- Holds a magnetic encoder ring on the end of a joint's hollow shaft, and keeps the rear bearing in place. The joint must come apart with the ring whole.
- Datum: the shaft's end face. Into the shaft: a bore of 8.2 for 3 mm, then an M8 x 0.5 thread to 8.8 deep.
- A 13 mm spacer ring round the shaft ends flush with the datum and has to be pressed onto the bearing.
- Magnet: 18 across, 6 bore, 1.5 thick, brittle, concentric with the shaft. Its outer face lies 2.5 off the datum.
- Cables in a 5 mm tube pass through the middle.
- A fixed bore of 22.4 surrounds it; tightening is from the magnet's side, with 2 N m.
- 600 a year, in salt air.

The ring is glued, so it must leave together with whatever holds it. That makes the carrier a screw with a cup for a head. The stem is 8 long. An 8.18 pilot centres it, because a thread alone would let the magnet run out. The cup's back bears on the shaft's end and presses the spacer.

The cup is 21.4 across, with a 1 mm floor and a rim that holds 1.2 of the magnet's 1.5. Four 3 mm slots in the rim take a tube key, which reaches round the magnet without touching its face.

A 6 mm bore for the cables leaves 0.65 of wall at the thread relief. 2 N m pulls with about 2 / (0.2 x 0.008) = 1,250 N, on 13.6 mm²: 92 MPa, which stainless 303 bears easily. Being austenitic, it also hardly disturbs the magnet's field. The part is turned, and the slots are milled.

The model, in CadQuery:

```python
"""Magnet carrier. Holds the rear bearing on the shaft. It goes in with thread locker, and a tube key in its slots draws it onto the shaft's end with 2 N m; it comes off with the magnet whole."""

import cadquery as cq

LEAD_IN = 0.3
SHAFT_BORE = 6
RELIEF_W = 1.2
MAGNET_D = 18
MAGNET_PLAY = 0.04
STEM_THREAD = 8
STEM_L = 8
STEM_PILOT_D = 8.2
STEM_PILOT_L = 1.5
STEM_PLAY = 0.02
STEM_RELIEF_D, STEM_THREAD_END = 7.3, STEM_PILOT_L + RELIEF_W
CUP_D, CUP_FLOOR, CUP_H = 21.4, 1, 2.2
CUP_SLOTS, CUP_SLOT_W, CUP_SLOT_R = 4, 3, 9.5  # for the teeth of a tube key 22 x 19, which passes between magnet and housing


def turned(points):
    """A solid of revolution about z from (radius, z) corners."""
    return cq.Workplane("XZ").polyline(points).close().revolve(360, (0, 0, 0), (0, 1, 0))


def stem_outside():
    """The magnet carrier, from the stem's tip to the cup's rim; it bears on the shaft's end at z = 0."""
    thread, relief, pilot, cup = STEM_THREAD / 2, STEM_RELIEF_D / 2, (STEM_PILOT_D - STEM_PLAY) / 2, CUP_D / 2
    return [(thread - LEAD_IN, STEM_L), (thread, STEM_L - LEAD_IN), (thread, STEM_THREAD_END), (relief, STEM_THREAD_END), (relief, STEM_PILOT_L), (pilot - LEAD_IN, STEM_PILOT_L),
            (pilot, STEM_PILOT_L - LEAD_IN), (pilot, 0), (cup, 0), (cup, -CUP_H)]


seat, bore = (MAGNET_D + MAGNET_PLAY) / 2, SHAFT_BORE / 2
body = turned([*stem_outside(), (seat, -CUP_H), (seat, -CUP_FLOOR), (bore + LEAD_IN, -CUP_FLOOR), (bore, LEAD_IN - CUP_FLOOR), (bore, STEM_L - LEAD_IN), (bore + LEAD_IN, STEM_L)])
slots = (
    cq.Workplane("XY")
    .polarArray(CUP_SLOT_R + CUP_SLOT_W / 2, 0, 360, CUP_SLOTS)
    .slot2D(2 * CUP_SLOT_W, CUP_SLOT_W)
    .extrude(-CUP_H)
)
carrier = body.cut(slots)

result = carrier
```
